Lab staff unscrew this piece by hand, in wet gloves, to change a filter. It goes on a male right-hand thread, 32 x 1.5 and 4.5 mm long, and must stop against a rim 33.4 mm across at the thread's upper end; the housing begins 1.2 mm above that stop. Going down from the stop, it encloses a filter disc 29 mm across, from 4.8 to 8.3 mm. Below that it carries a rubber pipette socket, which bears on a cone 21 mm across at 15.8 mm down and 14.2 mm across at its end, 48.8 mm down. Pipettes up to 8 mm thick enter from below and may be shoved in with 40 N. Closing it takes up to 0.5 N m. It gets wet in an overfill and is autoclaved at 121 °C for 20 minutes. Make 30,000 a year.

Polypropylene stands the autoclave and moulds cheaply. Above the mouth's lead-in the inside only widens upward, so one core forms it and unscrews from the three turns of thread.

An inner shoulder lands on the 33.4 mm rim, so the squeeze on the rubber is set by the parts and not by the user's hand. It also takes the 40 N when a pipette misses the mouth and hits the cone: 72 mm² of contact gives 0.6 MPa.

The collar is 36 mm across. At 0.5 N m the fingers must hold 28 N at its edge, so it has 18 flutes. A 30 mm pocket leaves the filter disc free.

Below the collar the outside follows the rubber's cone with a 1.8 mm wall, from 25.7 to 17.4 mm across. The 11.5 mm mouth lets an 8 mm pipette lean a few degrees without touching, yet its 2 mm floor holds back the 14.2 mm rubber.

The model, in OpenSCAD:

```openscad
// Nose cone, mouth down. z counts upward, and the stop that the brief measures from is at z = 103.8 (STOP_Z).

$fn = 96;

WALL = 2;
COLLAR_D = 36;
COLLAR_Z = 93.5;
COLLAR_H = 11.2;
FLUTES = 18;
FLUTE_W = 2.8;
FLUTE_DEPTH = 0.6;
CONE_Z = 53;
CONE_TIP = 17.4;
CONE_ROOT = 25.7;
CONE_MOUTH = 11.5;
THREAD_D = 32;
THREAD_Z = 99.3;
THREAD_L = 4.5;
STOP_D = 33.4;
STOP_Z = THREAD_Z + THREAD_L;  // the inner shoulder lands on the 33.4 mm rim here, which sets the squeeze of the rubber
FILTER_D = 29;
FILTER_Z = 95.5;

top = COLLAR_Z + COLLAR_H;
floor_z = FILTER_Z - 0.3;
eps = 0.01;

function cone_inside(z) =
    CONE_TIP - 2 * 1.8 + (CONE_ROOT - CONE_TIP) * (z - CONE_Z) / (COLLAR_Z - CONE_Z);

function unit(v) = v / norm(v);

// Arc of radius r in the outer corner b of a counterclockwise outline a, b, c.
function rounded(a, b, c, r, steps = 16) =
    let (
        u = unit(a - b),
        v = unit(c - b),
        half = acos(u * v) / 2,
        centre = b + unit(u + v) * r / sin(half),
        start = b + u * r / tan(half) - centre,
        from = atan2(start.y, start.x)
    )
    [for (i = [0 : steps])
        let (t = from + (180 - 2 * half) * i / steps)
        centre + r * [cos(t), sin(t)]];

// Revolves [diameter, height] points about the z axis; a third number is the corner's fillet.
module turned(profile) {
    p = [for (q = profile) [q[0] / 2, q[1]]];
    rotate_extrude()
        polygon([for (i = [0 : len(p) - 1])
            each len(profile[i]) > 2
                ? rounded(p[i - 1], p[i], p[i + 1], profile[i][2])
                : [p[i]]]);
}

module flute_profile() {
    polygon([
        [0, -FLUTE_W / 2 + 0.3],
        [2, -FLUTE_W / 2 - 0.7],
        [2, FLUTE_W / 2 + 0.7],
        [0, FLUTE_W / 2 - 0.3]
    ]);
}

// Flute cutter, its sides drawn in by 1 degree towards the top.
module flute(height, taper = 1) {
    hull() {
        linear_extrude(eps) flute_profile();
        translate([0, 0, height - eps])
            linear_extrude(eps)
                offset(delta = -height * tan(taper)) flute_profile();
    }
}

difference() {
    turned([
        [CONE_MOUTH + 1.2, CONE_Z],
        [CONE_TIP, CONE_Z, 1],
        [CONE_ROOT, COLLAR_Z],
        [COLLAR_D - 0.5, COLLAR_Z, 2],
        [COLLAR_D, top],
        [STOP_D + 0.4, top],
        [STOP_D + 0.3, STOP_Z],
        [THREAD_D, STOP_Z],
        [THREAD_D, THREAD_Z - 0.5],
        [FILTER_D + 1.2, THREAD_Z - 1],
        [FILTER_D + 1, floor_z],
        [cone_inside(floor_z), floor_z],
        [cone_inside(CONE_Z + WALL), CONE_Z + WALL],
        [CONE_MOUTH, CONE_Z + WALL],
        [CONE_MOUTH, CONE_Z + 0.6]
    ]);

    for (i = [0 : FLUTES - 1])
        rotate([0, 0, i * 360 / FLUTES])
            translate([COLLAR_D / 2 - FLUTE_DEPTH - 0.25, 0, COLLAR_Z - 1])
                flute(COLLAR_H - 1.2);
}
```
